Design the rear cap that covers a motor's encoder and holds its cable. Measure from the end plate's rear face, z = 0, with z rearward and y up from the motor's axis.

The end plate has a spigot 83.92 mm across and 6 long, with an O-ring in it, and M3 threads 6.5 deep at (-30.5, 43.5) and its quarter turns. Inside, a shield 52.6 mm across reaches z = 27, and a loose turn of wires round it reaches a radius of 34.5 at z = 17.5.

The cable comes in along y at z = 17.5 through an M16 x 1.5 gland with 8 mm of thread; its hexagon needs a flat 22 mm across. Stay within 130 mm square and 70 mm behind the face. Oil mist must stay out. Fitters take the cap off for service, when the O-ring may have stuck. Yearly need: 3,000.

A round cup with a square flange suits the round spigot and the four screws. It is die cast in A380, which gives cup, flange and gland boss in one shot at 3,000 a year.

The mouth is bored to 84 mm, with a lead-in for the O-ring. Inside, the roof lies at z = 33, 6 mm clear of the shield, and is 2.5 mm thick. The walls taper so that the cup leaves the die.

A round wall gives the gland no flat seat, so a boss 38 mm wide stands on top. It is spot-faced 22 mm across at 47.3 mm from the axis. About 6 mm of metal is left there, four turns of the M16 thread.

The flange is 98 mm square and 6 mm thick, with 3.4 mm screw holes. Two opposite notches in its joint face, 1.5 mm deep, take a screwdriver when the O-ring has stuck.

The model, in CadQuery:

```python
"""Encoder cap."""

import math
import cadquery as cq

FRAME = 130
CAP_X = 300
END_X = 335.5
LEAD_IN = 0.5
STOCK = 0.5  # left on faces that are machined
DRAFT, CORE_DRAFT = 1.5, 2
CAP_BORE = 84
PRY_D, PRY_DEPTH, PRY_ANGLES, CAP_PRY_R = 8, 1.5, (45, 225), 53.5
CAP_L = END_X - CAP_X
CAP_D, CAP_WALL = 89.5, 2.5
CAP_FLANGE, CAP_FLANGE_T, CAP_NOTCH, CAP_BLEND = 98, 6, 35.5, 1.5
CAP_BOSS_W, CAP_BOSS_Y, GLAND_SEAT_Y, GLAND_SEAT_D = 38, 48.3, 47.3, 22
CAP_SCREW = (-30.5, 43.5)
CAP_SPIGOT = 6
GLAND_X = 317.5
GLAND_THREAD = 16
M3_HOLE = 3.4


def polar(r, angle):
    return r * math.cos(math.radians(angle)), r * math.sin(math.radians(angle))


def quarters(point):
    x, y = point
    return [(x, y), (-y, x), (-x, -y), (y, -x)]


def slope(angle):
    return math.tan(math.radians(angle))


CAP_SCREWS = quarters(CAP_SCREW)
CAP_PRIES = [polar(CAP_PRY_R, a) for a in PRY_ANGLES]


def revolved(corners):
    """A half section (r, z), revolved about z."""
    return cq.Workplane("XZ").polyline(corners).close().revolve(360, (0, 0, 0), (0, 1, 0))


def flange_section():
    """The square section with a rounded notch in each corner."""
    notch = CAP_FLANGE - 2 * CAP_NOTCH
    return (
        cq.Sketch()
        .rect(CAP_FLANGE, CAP_FLANGE)
        .rarray(CAP_FLANGE, CAP_FLANGE, 2, 2)
        .rect(notch, notch, mode="s")
        .reset()
        .vertices("not(<X or >X or <Y or >Y)")
        .fillet(6)
        .reset()
        .vertices("<X or >X or <Y or >Y")
        .fillet(3)
        .reset()
    )


def encoder_cap_casting():
    mouth, roof, rise = CAP_BORE / 2 - STOCK / 2, CAP_L - CAP_WALL, CAP_L - CAP_FLANGE_T
    flange = (
        cq.Workplane("XY", origin=(0, 0, -STOCK))
        .placeSketch(flange_section())
        .extrude(CAP_FLANGE_T + STOCK, taper=CORE_DRAFT)
        .faces(">Z")
        .edges()
        .fillet(CAP_BLEND)
    )
    r, foot = CAP_D / 2, CAP_D / 2 + CAP_BLEND + 0.3
    body = (
        revolved([(0, 0), (foot, 0), (foot, CAP_FLANGE_T), (r, CAP_FLANGE_T), (r - rise * slope(DRAFT), CAP_L), (0, CAP_L)])
        .edges(cq.selectors.RadiusNthSelector(1))
        .fillet(CAP_BLEND)
    )
    boss = (
        cq.Workplane("XY", origin=(0, CAP_BOSS_Y / 2, CAP_FLANGE_T - CAP_BLEND))
        .placeSketch(cq.Sketch().rect(CAP_BOSS_W, CAP_BOSS_Y).vertices(">Y").fillet(1.5).reset())
        .extrude(rise + CAP_BLEND, taper=DRAFT)
    )
    core = (
        revolved([(0, -STOCK), (mouth, -STOCK), (mouth - CAP_L * slope(CORE_DRAFT), roof), (0, roof)])
        .faces(">Z")
        .edges()
        .fillet(2)
    )
    return flange.union(body).union(boss).cut(core)


def cap_bore():
    r = CAP_BORE / 2
    return [(r + LEAD_IN, 0), (r, LEAD_IN), (r, CAP_SPIGOT + LEAD_IN), (r - 1, CAP_SPIGOT + LEAD_IN + 1)]


cap = (
    encoder_cap_casting()
    .cut(revolved([(0, -1), (FRAME, -1), (FRAME, 0), *cap_bore(), (0, cap_bore()[-1][1])]))
    .copyWorkplane(cq.Workplane("XY"))
    .pushPoints(CAP_SCREWS)
    .circle(M3_HOLE / 2)
    .cutBlind(CAP_FLANGE_T + 1)
    .copyWorkplane(cq.Workplane("XY"))
    .pushPoints(CAP_PRIES)
    .circle(PRY_D / 2)
    .cutBlind(PRY_DEPTH)
)

gland = cq.Workplane("XZ", origin=(0, GLAND_SEAT_Y, GLAND_X - CAP_X))
cap = cap.cut(gland.circle(GLAND_SEAT_D / 2).extrude(-3)).cut(gland.circle(GLAND_THREAD / 2).extrude(12))

result = cap
```
